For a servo motor built into a cylinder drive, design the housing round the stator. It centres the two end shields, takes 21 N m of peak torque from the stator and carries off its heat. There is no fan. We build 360 motors a year.

- Stator: 84.95 mm outside, core 80 long, 101 over the windings.
- End shields: 84.95 mm spigots, 3 mm long, facing each other; the shields' faces are 114 apart.
- Four M5 through-bolts run the whole length at (±45, ±14.5) from the motor's axis.
- The front shield is held by four M8 screws with 15 mm washers on a 115 mm circle at 45°. They are driven from behind, past the housing, and the motor must be able to shift 1 mm either way on them to tension a belt.
- The driven cylinder's flat side lies 84 mm from the axis.

Everything here runs straight from end to end: bore, bolt holes and outside. That calls for an extrusion, about 41 m of it a year, in 6063-T6, which also conducts heat well. Each length is sawn, faced and bored to 85 mm.

The same bore takes stator and spigots, so all three share one axis. Between the spigots 108 mm remains, leaving 3.5 mm at each end of the windings. Bonding is enough for the torque: 21 N m / 42.5 mm spread over the core's surface is about 0.02 MPa.

Outside it is a 104 mm square with its corners cut back to 49 mm from the axis. That lets the M8 screws past: with the motor shifted 1 mm, their washers still clear by 0.3 mm. The 5.5 mm bolt holes leave 2 mm of wall to the bore. Shallow flutes run along the cut corners.

The part in OpenSCAD (millimetres):

```openscad
// Stator housing.

$fn = 192;

CLEAR_M5 = 5.5;
MOTOR_W = 104;
MOTOR_DIAGONAL = 98;
MOTOR_R = 6;
FLANGE_T = 16;
STATOR_D = 85;
STATOR_CASE_L = 114;
MOTOR_TIES = [90, 29];
FLUTE = [3, 1.5, 22];

function corners(length, width) =
    [for (c = [[1, 1], [-1, 1], [-1, -1], [1, -1]]) [c[0] * length / 2, c[1] * width / 2]];

module motor_outline() {
    offset(r = MOTOR_R) offset(delta = -MOTOR_R)
        intersection() {
            square(MOTOR_W, center = true);
            rotate(45) square(MOTOR_DIAGONAL, center = true);
        }
}

module motor_section(bore) {
    width = FLUTE[0];
    depth = FLUTE[1];
    spacing = FLUTE[2];
    difference() {
        motor_outline();
        circle(d = bore);
        for (a = [45 : 90 : 315], side = [-1, 1])
            rotate(a)
                translate([MOTOR_DIAGONAL / 2, side * spacing / 2])
                    square([2 * depth, width], center = true);
        for (p = corners(MOTOR_TIES[0], MOTOR_TIES[1]))
            translate(p) circle(d = CLEAR_M5);
    }
}

module housing() {
    translate([0, 0, FLANGE_T])
        linear_extrude(height = STATOR_CASE_L)
            motor_section(STATOR_D);
}

housing();
```
